One of the two long edge members under a tipping cargo bed.

Datum: the bed's front end.
- The bed is 1,800 mm long, including a 1.5 mm cap on each end of this part.
- Eight cross pieces, 40 mm high, butt against its inner side; the floor sheet lies on its top, level with theirs.
- Upright posts for the bed's side stand against its outer side. They carry a top rail of the same 20 × 40 × 1.5 mm tube, 360 mm higher between centres. The side sheet is welded to the top rail, the posts and the floor sheet, and the floor sheet to this member.
- The bed rests on a bar at 314 mm and on its hinge's cross piece at 1,200 mm. The last 600 mm hang free.
- To tip it, two cylinders lift the bed at the cross piece at 820 mm. The first 820 mm then hang free too.
- Fully tipped, at 39°, the last cross piece, at 1,780 mm, can meet soft ground, which pushes it up with as much as 4.5 kN, half of it on each member.
- Load per member: half of a 660 kg payload, spread evenly, or 1.8 N per mm.
- It must be closed against water, and every kilogram has to be lifted when tipping.
- 400 a year.

Tipping asks more of the member than the free tail does. The tail bends it by 1.8 × 600² / 2 = 324 N m at the hinge, but the lifted front by 1.8 × 820² / 2 = 605 N m at the cylinders' cross piece. A 20 × 40 × 1.5 mm box tube on edge has a section modulus of about 1,630 mm³, so alone it would bear 199 MPa from the tail and 371 MPa from the front. S235 yields at 235 MPa, so the member cannot carry the lifted front without the welded side of the bed, and the bed must not be loaded before the side is on.

With it, posts, side sheet and top rail make a deep beam with this member as its lower edge. Soft ground under the tipped tail bends that beam most, by 2,250 N × cos 39° × 0.58 m = 1,014 N m at the hinge. The two tubes, 360 mm apart and of 165 mm² each, take this as a push and a pull of 2,820 N, or 17 MPa. A heavier wall would only add weight to lift.

The 40 mm height equals that of the cross pieces, so the floor sheet lies on one level. The flat sides give posts and cross pieces a square face to weld to.

The tube is sawn square to 1,797 mm, which leaves room for the two caps. It has no holes, so with its ends capped no water gets in.

CAD program (build123d, mm):

```python
"""Bottom rail. The origin is at the tube's middle, 900 mm behind the bed's front end; x points to the rear and z up."""

import math
from build123d import *

FRONT = -1
REAR = 1
ENDS = (FRONT, REAR)
BOTH = (-1, 1)
X, Y, Z = Vector(1, 0, 0), Vector(0, 1, 0), Vector(0, 0, 1)
ON_XY = (Align.CENTER, Align.CENTER, Align.MIN)
CAP_T = 1.5
CLEAR = {3: 3.4, 4: 4.5, 6: 6.6, 8: 9, 10: 11, 12: 13.5}  # clearance holes
RIVET_HOLE = {6: 9, 8: 11}
AXLE_Z = 285
INNER_Y, OUTER_Y = 440, 730
RAIL_H = 60
RAIL_W = 30
INNER_WEB, OUTER_WEB = INNER_Y + RAIL_W, OUTER_Y - RAIL_W
RAIL_TOP = AXLE_Z + RAIL_H / 2
TUBE_W, TUBE_WALL, TOP_H, BRACE_H, SLOPE = 25, 1.5, 50, 40, 33
DECK_X, DECK_Z, OUTER_FACE = 352, 571, 728
INNER_TUBE, OUTER_TUBE = INNER_Y + TUBE_W / 2, OUTER_FACE - TUBE_W / 2
POST_X, INNER_POST_W, OUTER_POST_W = 305, 50, 40
POST_L = DECK_Z - TOP_H - RAIL_TOP
BRACE_Z = DECK_Z - BRACE_H / 2 / math.cos(math.radians(SLOPE))
BRACE_L = (BRACE_Z - RAIL_TOP) / math.sin(math.radians(SLOPE))
SCREW_TOP_Z, SCREW_POST_Z, SCREW_TIP = 548, 335, (704, 329)
COVER_SCREWS = [(x, SCREW_TOP_Z) for x in (-POST_X, 0, POST_X)] + [(e * POST_X, SCREW_POST_Z) for e in ENDS] + [(e * SCREW_TIP[0], SCREW_TIP[1]) for e in ENDS]
TIE_W = 30
TIE_WALL = 3
FRAME_Y, FRAME_TOP, FRAME_FRONT, FRAME_REAR = 428, 390, -530, 275
MEMBER_W, MEMBER_H, CROSS_H, MIDDLE_W, FRAME_WALL, MEMBER_WALL = 40, 70, 40, 80, 2, 4
CROSS_L = 2 * (FRAME_Y - MEMBER_W)
DUCT_Z = 368
DUCT_D = 20
HOSE_X = -464
HOSE_Z = 360
HOSE_SLEEVE_D = 40
MOUNT_X = 235
MOUNT_Z = 355
MOUNT_BOLTS = 32
MOUNT_TIE_H, MOUNT_TIE_L = 40, 270
REST_BAR = (30, 30)
REST_BAR_L = 850
PROP_L = 275
PROP_W = 25
PROP_HEEL = 15
PROP_GAP = 0.5
PROP_SLEEVE = (14, 1.5, PROP_W + 2 * PROP_GAP)  # diameter, wall, length
BED_L = 1800
BED_H = 400
BED_W = 780  # over the outer sides of both bottom rails
EDGE_W = 40
EDGE_T = 20
BED_WALL = 1.5
BEARER_L = BED_W - 2 * EDGE_T
PANEL_H = 370
PANEL_TUBE = 20
PANEL_W = BED_W + 2 * EDGE_T
BOX_L = 2 * DECK_X
BOX_BOLT_X = 230


def at(origin, z=Z, x=None, y=None):
    """A place from its origin, its z axis and one more axis."""
    return Location(Plane(origin, x_dir=Vector(y).cross(Vector(z)) if y is not None else x, z_dir=z))


def tube_section(w, h, wall):
    with BuildSketch(Plane.YZ) as section:
        RectangleRounded(w, h, 2 * wall)
        RectangleRounded(w - 2 * wall, h - 2 * wall, wall, mode=Mode.SUBTRACT)
    return section.sketch


def sawn_tube(w, h, wall, length, start=0, end=0, holes=()):
    """Box section along x. start, end: slant of the cuts. holes: (point, direction, diameter, depth)."""
    with BuildPart() as tube:
        extrude(tube_section(w, h, wall), amount=length / 2 + h, both=True)
        for way, slant in ((-1, start), (1, end)):
            cut = Plane((way * length / 2, 0, 0), z_dir=way * Vector(1, 0, -math.tan(math.radians(slant))))
            split(bisect_by=cut, keep=Keep.BOTTOM)
        for point, direction, d, depth in holes:
            with Locations(at(point, direction)):
                Cylinder(d / 2, depth, align=ON_XY, mode=Mode.SUBTRACT)
    return tube.part


DECK_HOLES = [((e * BOX_BOLT_X, 0, TOP_H / 2), -Z, RIVET_HOLE[6], 2 * TUBE_WALL) for e in ENDS]
TOP_HOLES = [((x, TUBE_W / 2, z - DECK_Z + TOP_H / 2), -Y, RIVET_HOLE[6], 2 * TUBE_WALL) for x, z in COVER_SCREWS if z == SCREW_TOP_Z]
BRACE_HOLE = Vector(SCREW_TIP[0] - DECK_X, TUBE_W / 2, SCREW_TIP[1] - BRACE_Z).rotate(Axis.Y, -SLOPE) - X * BRACE_L / 2
MEMBER_L, MEMBER_X, MEMBER_Z = FRAME_REAR - FRAME_FRONT, (FRAME_REAR + FRAME_FRONT) / 2, FRAME_TOP - MEMBER_H / 2
DUCT_HOLE, HOSE_HOLE = [((x - MEMBER_X, MEMBER_W / 2, z - MEMBER_Z), -Y, d, MEMBER_W) for x, z, d in ((0, DUCT_Z, DUCT_D), (HOSE_X, HOSE_Z, HOSE_SLEEVE_D))]
BOLT_TIP_HOLES = [((e * MOUNT_X - MEMBER_X, MEMBER_W / 2, MOUNT_Z + s * MOUNT_BOLTS / 2 - MEMBER_Z), -Y, CLEAR[12], 2 * MEMBER_WALL) for e in ENDS for s in BOTH]
SAWN = {
    "inner_top_tube": (TUBE_W, TOP_H, FRAME_WALL, BOX_L, 0, 0, DECK_HOLES),
    "outer_top_tube": (TUBE_W, TOP_H, TUBE_WALL, BOX_L, 0, 0, DECK_HOLES + TOP_HOLES),
    "end_tie": (TUBE_W, TOP_H, TUBE_WALL, OUTER_TUBE - INNER_TUBE - TUBE_W, 0, 0, []),
    "inner_brace": (TUBE_W, BRACE_H, FRAME_WALL, BRACE_L, -SLOPE, 90 - SLOPE, []),
    "outer_brace": (TUBE_W, BRACE_H, TUBE_WALL, BRACE_L, -SLOPE, 90 - SLOPE, [(BRACE_HOLE, -Y, RIVET_HOLE[6], TUBE_W)]),
    "inner_post": (INNER_POST_W, TUBE_W, FRAME_WALL, POST_L, 0, 0, []),
    "outer_post": (OUTER_POST_W, TUBE_W, FRAME_WALL, POST_L, 0, 0, [((SCREW_POST_Z - RAIL_TOP - POST_L / 2, 0, TUBE_W / 2), -Z, RIVET_HOLE[6], 2 * FRAME_WALL)]),
    "gearbox_tie": (TIE_W, TIE_W, TIE_WALL, OUTER_WEB - INNER_WEB, 0, 0, []),
    "mount_tie": (TUBE_W, MOUNT_TIE_H, FRAME_WALL, MOUNT_TIE_L, 0, 0, []),
    "left_member": (MEMBER_W, MEMBER_H, MEMBER_WALL, MEMBER_L, 0, 0, [DUCT_HOLE]),
    "right_member": (MEMBER_W, MEMBER_H, MEMBER_WALL, MEMBER_L, 0, 0, [DUCT_HOLE, HOSE_HOLE, *BOLT_TIP_HOLES]),
    "cross_member": (MEMBER_W, CROSS_H, MEMBER_WALL, CROSS_L, 0, 0, []),
    "middle_member": (MIDDLE_W, CROSS_H, FRAME_WALL, CROSS_L, 0, 0, []),
    "service_prop": (PROP_W, PROP_W, FRAME_WALL, PROP_L - 2 * CAP_T, 0, 0, [((PROP_L / 2 - PROP_HEEL, PROP_W / 2, 0), -Y, PROP_SLEEVE[0] + PROP_GAP, PROP_W)]),
    "bottom_rail": (EDGE_T, EDGE_W, BED_WALL, BED_L - 2 * CAP_T, 0, 0, []),
    "top_rail": (EDGE_T, EDGE_W, BED_WALL, BED_L - EDGE_W, -45, 45, []),
    "corner_post": (EDGE_T, EDGE_W, BED_WALL, BED_H - EDGE_W / 2, 0, 45, []),
    "upright": (EDGE_T, EDGE_W, BED_WALL, BED_H - EDGE_W, 0, 0, []),
    "bearer": (EDGE_T, EDGE_W, BED_WALL, BEARER_L, 0, 0, []),
    "heavy_bearer": (EDGE_W, EDGE_W, FRAME_WALL, BEARER_L, 0, 0, []),
    "rest_bar": (*REST_BAR, BED_WALL, REST_BAR_L - 2 * CAP_T, 0, 0, []),
    "panel_rail": (PANEL_TUBE, PANEL_TUBE, BED_WALL, PANEL_W - PANEL_TUBE, -45, 45, []),
    "panel_stile": (PANEL_TUBE, PANEL_TUBE, BED_WALL, PANEL_H - PANEL_TUBE, -45, 45, []),
}

result = sawn_tube(*SAWN['bottom_rail'])
```
